Shoppers tow a basket by this grip, pulling with up to 25 N, and hook their fingers under it to draw the handle out. It sits on the middle of an 8 mm aluminium crossbar that is straight for 130 mm between its bends and has two 3 mm cross holes, 30 mm either side of the middle. When stowed, the bar's axis lies 8.5 mm below the top of the basket's rim, above which nothing may stand; 100,000 a year, used indoors and wiped clean.

The rim allows a radius of 8.5 mm, so the grip is a barrel 16 mm across in the middle, slimming to 13 mm near the ends. Short noses taper from there down toward the rod, which leaves a step of only 1 mm at each end.

Polypropylene is moulded directly round the bar. It flows through the two 3 mm holes, and these plugs stop the grip from turning or sliding without glue or screws. The plastic is at most 4 mm thick over the rod, which limits sink marks.

At 114 mm long, the grip leaves 8 mm of straight rod at each end for the mould to close on.

The part in FreeCAD (millimetres):

```python
"""Grip. A slim barrel whose noses taper down to the rod."""

import FreeCAD as App
import Part
from FreeCAD import Vector

ROD_D = 8
GRIP_L, GRIP_D, GRIP_END_D, GRIP_NOSE = 114, 16, 13, 7
PIN_D = 3
KEY_X = 30

end, rod = GRIP_L / 2, ROD_D / 2
crown = Part.Arc(
    Vector(GRIP_NOSE - end, GRIP_END_D / 2, 0),
    Vector(0, GRIP_D / 2, 0),
    Vector(end - GRIP_NOSE, GRIP_END_D / 2, 0),
).toShape()
sides = Part.makePolygon([
    Vector(end - GRIP_NOSE, GRIP_END_D / 2, 0),
    Vector(end, rod + 1, 0),
    Vector(end, rod, 0),
    Vector(-end, rod, 0),
    Vector(-end, rod + 1, 0),
    Vector(GRIP_NOSE - end, GRIP_END_D / 2, 0),
])
profile = Part.Face(Part.Wire([crown] + sides.Edges))
barrel = profile.revolve(Vector(0, 0, 0), Vector(1, 0, 0), 360)

pins = [
    Part.makeCylinder(PIN_D / 2, (ROD_D + 1) / 2, Vector(x, 0, 0), Vector(0, side, 0))
    for x in (-KEY_X, KEY_X)
    for side in (-1, 1)
]

result = barrel.multiFuse(pins)
Part.show(result)
```
